At a robot's wrist this housing does two jobs: it holds a small gear shaft, and the wrist turns on its outside. Datum: wrist centre, z outward along the shaft, mm.

- Forearm: 54 bore from z 47 to a face at z 55; six M4 on a 64 circle.
- Wrist bearing: 40 bore, z 32 to 39; it must slide along z.
- Shaft bearings, 15 × 28 × 7, at z 38 and z 55. The outer one locates the shaft.
- Lip seal 15 × 28 × 7 from z 30.
- A pulley's 22 mm hub enters the outer end; its rim starts at z 64.5.
- Wrist load on the outside: about 500 N at rest, 1,000 N moving.
- 1,000 a year.

Everything here is round and on one axis, so it is turned from C45, with journal, pilot and bearing bore ground in line. Steel also gives the sliding bearing ring a hard track.

The wrist's journal is 40 mm outside over a 28 mm bore, a 6 mm wall. From the pilot's end to the bearing's middle is 11.5 mm, so 1,000 N bends it by 11.5 N m, about 2.4 MPa. The journal is 0.02 mm under size, which lets the ring float.

One straight 28 mm bore takes the seal and both bearings. It ends at z 62 in a lip with a 25 mm opening, which stops the outer bearing's ring outward and lets the pulley's hub through. The bore is a slip fit and has no stop inward, so retaining compound must hold that ring against the lip; without it the shaft isn't located. A 73 mm flange, 5 mm thick, takes the six M4 screws. Beyond it a 36 mm nose ends at z 63.5, 1 mm short of the pulley's rim.

The part in CadQuery (millimetres):

```python
"""Bevel housing."""

import cadquery as cq

FIT = 0.04  # clearance of a spigot, off the shaft
SLIP = 0.02  # mean play of a bearing ring that doesn't turn under its load: H7 in a bore, g6 on a shaft
LEAD_IN = 0.5
CLEAR = 4.5  # clearance hole for an M4 screw

BEVEL_SEAT, BEVEL_PILOT = 55, 54
BOLT_CIRCLE, BOLT_COUNT = 64, 6
PULLEY_START = 62
HOUSING_START, HOUSING_END = 30, PULLEY_START + 1.5
BEVEL_FLANGE = BEVEL_SEAT + 5
SHOULDER = 47

# radii
bore, lip = (28 + SLIP) / 2, 25 / 2
nose, pilot, flange, hub = (40 - SLIP) / 2, (BEVEL_PILOT - FIT) / 2, 73 / 2, 36 / 2

# Half section (r, z). Outer corners are chamfered.
profile = [
    (bore + LEAD_IN, HOUSING_START),
    (nose - LEAD_IN, HOUSING_START),
    (nose, HOUSING_START + LEAD_IN),
    (nose, SHOULDER),
    (pilot - LEAD_IN, SHOULDER),
    (pilot, SHOULDER + LEAD_IN),
    (pilot, BEVEL_SEAT),
    (flange - LEAD_IN, BEVEL_SEAT),
    (flange, BEVEL_SEAT + LEAD_IN),
    (flange, BEVEL_FLANGE - LEAD_IN),
    (flange - LEAD_IN, BEVEL_FLANGE),
    (hub, BEVEL_FLANGE),
    (hub, HOUSING_END - LEAD_IN),
    (hub - LEAD_IN, HOUSING_END),
    (lip + LEAD_IN, HOUSING_END),
    (lip, HOUSING_END - LEAD_IN),
    (lip, PULLEY_START + LEAD_IN),
    (lip + LEAD_IN, PULLEY_START),
    (bore, PULLEY_START),
    (bore, HOUSING_START + LEAD_IN),
]

blank = cq.Workplane("XZ").polyline(profile).close().revolve(360, (0, 0), (0, 1))

screws = (
    cq.Workplane("XY", origin=(0, 0, BEVEL_SEAT))
    .polarArray(BOLT_CIRCLE / 2, 0, 360, BOLT_COUNT)
    .circle(CLEAR / 2)
    .extrude(BEVEL_FLANGE - BEVEL_SEAT)
)

result = blank.cut(screws)
```
